A robot pedestal needs a plate between its column and the workshop floor.

1. Datum: the plate's centre. The floor has four M20 anchor sleeves at ±190.5 mm both ways; their washers are 37 mm across.
2. A steel box column stands on the plate for good. Two walls have their outer faces at y = ±152.4 mm and run to x = ±215.9 mm. Two cross walls between them lie from 152.4 to 171.5 mm either side of the centre in x. Another plate closes the column's top.
3. The robot tips the pedestal with up to 2 kN m, in any direction.
4. The floor space is 550 mm square. People walk past the edges.
5. Dry indoor use.
6. 500 a year.

Tipping across a diagonal puts 2,000/0.539 = 3.7 kN on one anchor, 38.1 mm outside the nearest column wall. That bends the plate with about 140 N m. If only 80 mm of its width carries this, 19.05 mm of thickness sees about 30 MPa. Strength is ample, and the thickness goes into stiffness under a long arm.

S235 cut from plate suits a part with straight edges and welds readily to the column. The plate is 482.6 mm square, which leaves 50.8 mm from each anchor's centre to the edge. The anchor holes are 22 mm, so the M20 screws find sleeves that are slightly off.

Welding closes the column at both ends, so a 16 mm hole in the middle lets it breathe. The outer edges have 1 mm chamfers and the corners are cut by 2 mm, for feet and for paint.

CAD program (CadQuery, mm):

```python
"""Floor plate. The origin is the middle of its underside; the column stands on the upper face."""

import cadquery as cq

CLEARANCE = {3: 3.4, 4: 4.5, 5: 5.5, 6: 6.6, 8: 9, 10: 11, 12: 13.5, 16: 17.5, 20: 22}

PLATE_SIDE, FLOOR_PLATE = 482.6, 19.05
ANCHORS = [(190.5, 190.5), (-190.5, 190.5), (-190.5, -190.5), (190.5, -190.5)]
VENT = 16  # lets the welded box breathe
PLATE_BREAK, PLATE_CORNER = 1, 2  # the open edges of the plates are chamfered, and their corners cut

# A square plate whose edges are broken on both faces.
plate = (
    cq.Workplane("XY")
    .box(PLATE_SIDE, PLATE_SIDE, FLOOR_PLATE, centered=(True, True, False))
    .edges("|Z")
    .chamfer(PLATE_CORNER)
    .faces("|Z")
    .edges()
    .chamfer(PLATE_BREAK)
)

# A through hole whose mouth lies open.
plate = (
    plate.faces(">Z")
    .workplane(origin=(0, 0, 0))
    .hole(VENT)
    .faces("<Z")
    .edges("%CIRCLE")
    .chamfer(PLATE_BREAK)
)

plate = (
    plate.faces(">Z")
    .workplane(origin=(0, 0, 0))
    .pushPoints(ANCHORS)
    .hole(CLEARANCE[20])
)

result = plate
```
